This gear drives the hollow input sleeve of a robot's swing reducer, with the cables passing through the middle. It is turned by a pinion of module 2 with 30 teeth, 17 mm wide, on a shaft 114 mm from the sleeve's axis; the motor gives 28.6 N m at peak and 3,000 rpm. The sleeve has a pilot of 80 mm and six M6 threads on a 98 mm circle in its flange. Above that flange the housing leaves 19 mm of height and a bore of 176 mm. It runs in grease, both ways, with frequent reversals. Build rate: 300 a year.

A centre distance of 114 mm at module 2 asks for 114 teeth in all, so with 30 on the pinion this gear has 84. The ratio is 2.8, and the tips, at 172 mm, clear the housing by 2 mm all round.

At peak the teeth carry 28.6 / 0.030 = 950 N. On a face of 16 mm that is mild in bending, about 70 MPa, but the contact pressure comes to about 550 MPa at every reversal. So I take 16MnCr5, hob the teeth and case-harden them. The face is 1 mm narrower than the pinion's.

The 80 mm bore centres the gear on the sleeve and is ground after hardening, like the seat. The six screw heads sink 7 mm into counterbores, below the upper face, and leave 9 mm of steel under them.

The model, in CadQuery:

```python
"""Centre gear."""

import math
import cadquery as cq


def polar(r, angle):
    return r * math.cos(math.radians(angle)), r * math.sin(math.radians(angle))


LEAD_IN = 0.8
GEAR_MODULE = 2
GEAR_TEETH = 84
BACKLASH = 0.1
GEAR_W = 16
GEAR_BORE = 80


def teeth(count):
    """An involute spur gear's outline, 20 degrees, with a tooth on X."""
    pitch_r, pressure = GEAR_MODULE * count / 2, math.radians(20)
    base_r, root_r, tip_r = pitch_r * math.cos(pressure), pitch_r - 1.25 * GEAR_MODULE, pitch_r + GEAR_MODULE
    involute = lambda a: math.tan(a) - a
    half = lambda r: math.degrees((math.pi * GEAR_MODULE / 2 - BACKLASH) / (2 * pitch_r) + involute(pressure) - involute(math.acos(min(base_r / r, 1))))
    form_r = max(base_r, pitch_r - GEAR_MODULE)
    foot = half(form_r) + math.degrees(0.25 * GEAR_MODULE / root_r)
    profile = cq.Workplane("XY").moveTo(*polar(root_r, -foot))
    for a in (360 * k / count for k in range(count)):
        flanks = [[polar(r, a + side * half(r)) for r in (form_r, pitch_r, tip_r)] for side in (-1, 1)]
        profile = (
            profile.lineTo(*flanks[0][0])
            .threePointArc(flanks[0][1], flanks[0][2])
            .threePointArc(polar(tip_r, a), flanks[1][2])
            .threePointArc(flanks[1][1], flanks[1][0])
            .lineTo(*polar(root_r, a + foot))
            .lineTo(*polar(root_r, a + 360 / count - foot))
        )
    return profile.close()


gear = (
    teeth(GEAR_TEETH)
    .extrude(GEAR_W)
    .faces(">Z")
    .workplane()
    .hole(GEAR_BORE)
    # lead-in chamfer at the bore's lower mouth
    .edges(cq.selectors.NearestToPointSelector((0, 0, 0)))
    .chamfer(LEAD_IN)
    # counterbored screw holes
    .faces(">Z")
    .workplane()
    .polarArray(98 / 2, 30, 360, 6)
    .cboreHole(6.6, 11, 7)
)

result = gear
```
